- Hangs from the moving yoke of a valve drive, so that a sprung pin can hold the yoke up (valve shut) or down (open) without air.
- Datum: middle of the yoke's front face, 20 mm high, with M6 threads at x ±7 and ±21.
- Pin: 19.94 mm in diameter, square to that face, coming from behind. Its nose is an 8° cone 3 mm long, then a 45° tip 1.5 mm long, 16.1 mm at the end.
- Pin's axis: 96 below the datum when shut, 43 below when open. The cone starts level with the yoke's face.
- Loads: 1.6 kN down on the cone when shut; open, about 100 N of lift, which closing air must override.
- The shut height needs fine setting at assembly.
- Room: 9 mm forward of the yoke's face, in a window 156 wide round the yoke and a channel 28 wide below it. The channel starts 68 below the datum when shut, 15 below when open.
- 400 a year.

Shut, the bar stands on the pin's cone along a line about 3 mm long. At 1.6 kN the contact pressure there is near 1,400 MPa, which would dent soft steel. The bar is therefore 420, milled, hardened to about 50 HRC, and then ground on its faces and ramp.

The foot is cut at 8° to match the cone, so it bears along a line and not on an edge. The tail is 23 mm wide and 8 mm thick, which leaves 1 mm free in front.

Where the pin points when the valve is open, a conical dimple 1.2 mm deep takes its tip. The 45° sides hold against the lift, yet let the tip ride out under closing air.

The head is 58 x 20 mm, with four 7 mm holes for the M6 screws. Their play allows the height to be set on the cone. The joint then relies on friction. At a coefficient of 0.15 it slips below 2.7 kN of preload per screw, so each screw needs about 4 kN, for a margin of 1.5. Counterbores 4 mm deep sink low heads flush.

The model, in build123d:

```python
"""Lock bar, lying on its back: origin in the middle of the yoke's front face, y up, z forward.

OPEN_Z and YOKE_Z are heights in the drive: of the pin's axis, and of the yoke's middle when shut.
"""

import math
from build123d import *

STROKE = 53
OPEN_Z = 90
YOKE_H = 20
YOKE_Z = 186
BAR_W, BAR_T, BAR_HEAD_W, BAR_SCREW_XS = 23, 8, 58, (-21, -7, 7, 21)
BAR_HOLE, BAR_HEAD_D, BAR_SINK = 7, 11.5, 4  # the bar is set on the pin's cone, with the gate shut at 4.5 bar
LOCK_D = 19.94
WEDGE_ANGLE, WEDGE_L, TIP_L = 8, 3, 1.5  # a cone that holds by friction, and a 45 degree tip that doesn't
DETENT_DEPTH, DETENT_PLAY = 1.2, 0.3  # holds the open gate against the bellows' lift; closing air overrides it
WEDGE = math.tan(math.radians(WEDGE_ANGLE))
TIP_D = LOCK_D - 2 * WEDGE_L * WEDGE - 2 * TIP_L
BAR_FOOT = OPEN_Z + LOCK_D / 2 - BAR_T * WEDGE - YOKE_Z
DETENT_Z, DETENT_D = OPEN_Z + STROKE - YOKE_Z, round(TIP_D + 2 * DETENT_PLAY, 1)
DOWN = (Align.CENTER, Align.CENTER, Align.MAX)
HANG = (Align.CENTER, Align.MAX)


def below(x, y, z):
    return Location((x, y, z), (180, 0, 0))


def lead_ins(places, mouth, d, length):
    with Locations(*places):
        Cone(d / 2, mouth / 2, length, align=DOWN, mode=Mode.SUBTRACT)


def bar_outline(foot=BAR_FOOT):
    with BuildSketch() as area:
        RectangleRounded(BAR_HEAD_W, YOKE_H, 3)
        Rectangle(BAR_W, -foot, align=HANG)
        fillet(area.vertices().sort_by_distance((0, -YOKE_H / 2, 0))[:2], 5)
    return area.sketch


with BuildPart() as bar:
    extrude(bar_outline(), BAR_T)
    with BuildSketch(Plane.YZ):  # ramp for the pin's cone
        Polygon((BAR_FOOT, 0), (BAR_FOOT + BAR_T * WEDGE, 0), (BAR_FOOT, BAR_T), align=None)
    extrude(amount=BAR_W, both=True, mode=Mode.SUBTRACT)
    lead_ins([below(0, DETENT_Z, 0)], DETENT_D + 2 * DETENT_DEPTH, DETENT_D, DETENT_DEPTH)
    with Locations(*[(x, 0, BAR_T) for x in BAR_SCREW_XS]):
        CounterBoreHole(BAR_HOLE / 2, BAR_HEAD_D / 2, BAR_SINK)

result = bar.part
```
